At the back of a motorized lathe spindle, this part carries the rear bearings and closes the motor's room. Positions run rearward from the main housing's end face, which has a 167 mm bore and eight M6 threads on 180, the first 22.5° from the top (angles run anticlockwise, seen from the rear); potted coils end at −13. Two bearings of 110 outside diameter sit from 2 to 42, and must slide 1.5 each way as the shaft warms. The shaft ahead of them is 80. A 156 mm bearing cap seats at 48, with four M5 screws on 130 at 45°; its 109.96 nose enters the bearing bore as far as 43.5, and stops the outer rings there. A guard with a 167 bore seats at 54, with four M6 on 180 at 45°. Three 5.5 motor leads pass 68 from the axis at 340° and a 4.4 cable at 110°. Radial load is about 1 kN. The unit must pass a 197 bore, and condensate must drain at the bottom. Yearly need: 500.

The bearings must line up with the main housing's bore, so bearing bore, spigot and seating face are ground in one holding. The part is turned from C45.

A 166.98 spigot, 8 long, centres it, and a second spigot at the rear centres the guard; each has an O-ring groove. The bearing bore is 110.01, so the outer rings slide. It begins at 0.5, which gives them their 1.5 forward. The lip in front is bored 81, running 0.5 from the shaft to hold grease back.

The 196 outside passes the 197 bore. The eight screws sit in counterbores 11 deep, below the guard's seat. Two further holes are tapped M6, so that the same screws can jack the housing off.

Holes of 16 and 8 carry the leads past the bearings. At the bottom, a 4 mm drilling from the motor's room meets a 5 mm drain through the side.

The part in build123d (millimetres):

```python
"""Rear housing. z points to the rear, with the main housing's end face at z = 460; x points up."""

import math
from collections import namedtuple
from build123d import *

Pattern = namedtuple("Pattern", "d count start")
Turned = namedtuple("Turned", "outside inside grooves inner_grooves", defaults=((), ()))
PITCH = {4: 0.7, 5: 0.8, 6: 1, 8: 1.25, 10: 1.5, 12: 1.5, 20: 1.5}
CORE = {4: 3.3, 5: 4.2, 6: 5, 8: 6.8, 10: 8.5, 12: 10.5, 20: 18.5}
CLEAR = {4: 4.5, 5: 5.5, 6: 6.6, 10: 11}
COUNTERBORE = {6: 11, 10: 18}
M5_DEPTH = 11
M6_DEPTH = 15
RELIEF_W = 2
CLOSE = 0.02
LOOSE = 0.1
LABYRINTH = 1
JACK_THREAD_L = 12
GROOVE_W = 2.65
GROOVE_DEPTH = 1.5
REAR_OD = 110
REAR_Z = 462
FLOAT = 1.5
REAR_ABUTMENT_D = 98
REAR_SHOULDER_D = 80
HOUSING_L = 460
DRAIN_D = 5
DUCT_D = 4
SPIGOT_D = 167
SPIGOT_L = 8
REAR_BODY_D = 196
GUARD_Z = 514
REAR_SCREWS, GUARD_SCREWS = Pattern(180, 8, 22.5), Pattern(180, 4, 45)  # M6
REAR_JACKS = Pattern(REAR_SCREWS.d, 2, 100)
REAR_SINK = 11
MOTOR_DRAIN_R = 77
MOTOR_DRAIN_Z = 468
CAP_D = 156
CAP_Z = 508
CAP_SCREWS = Pattern(130, 4, 45)
LIP_Z = REAR_Z - FLOAT
BACK_Z = GUARD_Z + SPIGOT_L
REAR_SEAL_Z = HOUSING_L - SPIGOT_L / 2, GUARD_Z + SPIGOT_L / 2
LEAD_R = 68
POWER_ANGLE = 340
SENSOR_ANGLE = 110
EARTH_ANGLE = 28
POWER_HOLE_D = 16
SENSOR_HOLE_D = 8


def polar(r, angle):
    return r * math.cos(math.radians(angle)), r * math.sin(math.radians(angle))


POWER_XY, SENSOR_XY, EARTH_XY = (polar(LEAD_R, angle) for angle in (POWER_ANGLE, SENSOR_ANGLE, EARTH_ANGLE))
LEAD_HOLES = [(POWER_HOLE_D, POWER_XY), (SENSOR_HOLE_D, SENSOR_XY)]


def corners(piece):
    """A turned piece's outside and inside as (diameter, z), with the chamfers cut."""
    outline = piece.outside + piece.inside[::-1]
    loop = [Vector(d / 2, z) for d, z, *_ in outline]
    sides = [], []
    for k, (_, _, *size) in enumerate(outline):
        ways = [(loop[n % len(loop)] - loop[k]).normalized() for n in (k - 1, k + 1)]
        ends = [loop[k] + way * size[0] for way in ways] if size else [loop[k]]
        sides[k >= len(piece.outside)].extend((round(2 * p.X, 3), round(p.Y, 3)) for p in ends)
    return sides[0], sides[1][::-1]


def section(piece):
    """Half the section of a turned piece, with its grooves."""
    outside, inside = corners(piece)
    with BuildSketch(Plane.XZ) as sketch:
        Polygon(*[(d / 2, z) for d, z in inside[:1] + outside + inside[:0:-1]], align=None)
        for grooves, way in ((piece.grooves, Align.MIN), (piece.inner_grooves, Align.MAX)):
            for d, z, width in grooves:
                with Locations((d / 2, z)):
                    Rectangle(10, width, align=(way, Align.MIN), mode=Mode.SUBTRACT)
    return sketch.sketch.faces()


def turned(piece):
    with BuildPart() as part:
        revolve(section(piece), Axis.Z)
    return part.part


def seal_groove(d, z):
    return d - 2 * GROOVE_DEPTH, z - GROOVE_W / 2, GROOVE_W


def around(pattern):
    return PolarLocations(pattern.d / 2, pattern.count, pattern.start)


def radial(d, z, angle):
    """A place on the diameter d, facing outward."""
    return Plane((*polar(d / 2, angle), z), z_dir=(*polar(1, angle), 0))


def drilled(d, depth):
    """Blind hole that ends in the drill's point."""
    add(turned(Turned([(0, -depth - 0.3 * d), (d, -depth), (d, 1)], [(0, 0), (0, 1)])), mode=Mode.SUBTRACT)


def tapped(size, depth):
    """Blind thread; the core hole goes three pitches further."""
    Hole(size / 2, depth)
    Hole(CORE[size] / 2, depth + 3 * PITCH[size])


def counterbored(size, sink):
    Hole(COUNTERBORE[size] / 2, sink)
    Hole(CLEAR[size] / 2)


def jacking(sink, length):
    """Like a screw hole, but tapped M6 at its far end: one of the piece's own screws pushes it off."""
    Hole(COUNTERBORE[6] / 2, sink)
    Hole(CLEAR[6] / 2, length - JACK_THREAD_L)
    Hole(6 / 2)


REAR_HOUSING = Turned(
    outside=[(SPIGOT_D - CLOSE, HOUSING_L - SPIGOT_L, 0.5), (SPIGOT_D - CLOSE, HOUSING_L),
             (REAR_BODY_D, HOUSING_L, 0.5), (REAR_BODY_D, GUARD_Z, 0.5),
             (SPIGOT_D - LOOSE, GUARD_Z), (SPIGOT_D - LOOSE, BACK_Z, 0.5)],
    inside=[(REAR_SHOULDER_D + LABYRINTH, HOUSING_L - SPIGOT_L, 0.5), (REAR_SHOULDER_D + LABYRINTH, LIP_Z - 2),
            (REAR_ABUTMENT_D, LIP_Z - 2), (REAR_ABUTMENT_D, LIP_Z),
            (REAR_OD + CLOSE / 2, LIP_Z), (REAR_OD + CLOSE / 2, CAP_Z, 1),  # the outer rings slide here
            (CAP_D + 2, CAP_Z), (CAP_D + 2, BACK_Z, 0.5)],
    grooves=[seal_groove(SPIGOT_D, z) for z in REAR_SEAL_Z],
    inner_grooves=[(REAR_OD + 1, LIP_Z, RELIEF_W)])

with BuildPart() as housing:
    revolve(section(REAR_HOUSING), Axis.Z)
    with Locations((0, 0, GUARD_Z)):
        with around(REAR_SCREWS):
            counterbored(6, REAR_SINK)
        with around(GUARD_SCREWS):
            tapped(6, M6_DEPTH)
        with around(REAR_JACKS):
            jacking(REAR_SINK, GUARD_Z - HOUSING_L)
    with Locations(Plane((-MOTOR_DRAIN_R, 0, HOUSING_L - SPIGOT_L), z_dir=(0, 0, -1))):
        drilled(DUCT_D, MOTOR_DRAIN_Z - HOUSING_L + SPIGOT_L + DRAIN_D)
    with Locations(radial(REAR_BODY_D, MOTOR_DRAIN_Z, 180)):
        drilled(DRAIN_D, REAR_BODY_D / 2 - MOTOR_DRAIN_R + DUCT_D)
    with Locations((0, 0, CAP_Z)), around(CAP_SCREWS):
        tapped(5, M5_DEPTH)
    for d, xy in LEAD_HOLES:
        with Locations((*xy, CAP_Z)):
            Hole(d / 2)

result = housing.part
```
